- Purpose: keep snow and spray out of an electronics pod with three lids in a row on its flat roof.
- Axes: x along the roof, y across; all lids span y 348 to 546.
- Lids along x: rear -540 to -58, middle -50 to 412, front 420 to 550. Each roof opening starts 24 mm inside its lid's edge.
- Rear and front lids are screwed down, at x -528, -299, -70, 432 and 538, each at y 360 and 534. A spacer of 7.8 mm diameter and 4 mm height round each screw sets the gap.
- The middle lid is opened often: two hinges, and two quarter-turn latches closed by hand. Its gap is also 4 mm.
- Outdoors, -20 °C. Two per robot, 20 a year.

One piece seals all three lids, so there is no joint between strips to leak. It is laser-cut from closed-cell foam 6 mm thick, which the spacers let the screws squeeze to 4 mm.

Under the screwed lids the foam covers the whole rim up to the roof opening, 22 mm wide along the sides. Screws can squeeze that much. Two latches turned by hand can't, so under the middle lid the foam is cut back to a band 6 mm wide along the sides and 8 mm at the ends. That leaves about 30% of the area, and of the closing force, of a full rim.

The outer edge stays 2 mm inside the lids. Holes of 8 mm pass the spacers. Between neighbouring openings 40 mm of foam remains, which serves the edges of both lids.

The model, in CadQuery:

```python
"""Lid gasket."""

import cadquery as cq

LID_Y = (348, 546)
FOAM_T = 6
LID_R = 10
FRONT_LID, MIDDLE_LID, REAR_LID = (420, 550), (-50, 412), (-540, -58)
LID_RIM = 24
LID_EDGE = 12
SEAL_RIM = 8  # under the middle lid the foam is only a narrow band, which a hand and two cams can squeeze


def lid_screws(span, count):
    xs = [span[0] + LID_EDGE + k * (span[1] - span[0] - 2 * LID_EDGE) / (count - 1) for k in range(count)]
    return [(x, y) for x in xs for y in (LID_Y[0] + LID_EDGE, LID_Y[1] - LID_EDGE)]


LID_SCREWS = lid_screws(FRONT_LID, 2) + lid_screws(REAR_LID, 3)


def rounded(xs, ys, r):
    return (
        cq.Workplane("XY")
        .moveTo((xs[0] + xs[1]) / 2, (ys[0] + ys[1]) / 2)
        .rect(xs[1] - xs[0], ys[1] - ys[0])
        .extrude(FOAM_T)
        .edges("|Z")
        .fillet(r)
    )


def make_lid_gasket():
    gasket = rounded((REAR_LID[0] + 2, FRONT_LID[1] - 2), (LID_Y[0] + 2, LID_Y[1] - 2), LID_R)
    for (x0, x1), rim in ((FRONT_LID, LID_RIM), (MIDDLE_LID, SEAL_RIM), (REAR_LID, LID_RIM)):
        gasket = gasket.cut(rounded((x0 + rim, x1 - rim), (LID_Y[0] + rim, LID_Y[1] - rim), LID_R))
    screws = cq.Workplane("XY").pushPoints(LID_SCREWS).circle(4).extrude(FOAM_T)
    return gasket.cut(screws)


result = make_lid_gasket()
```
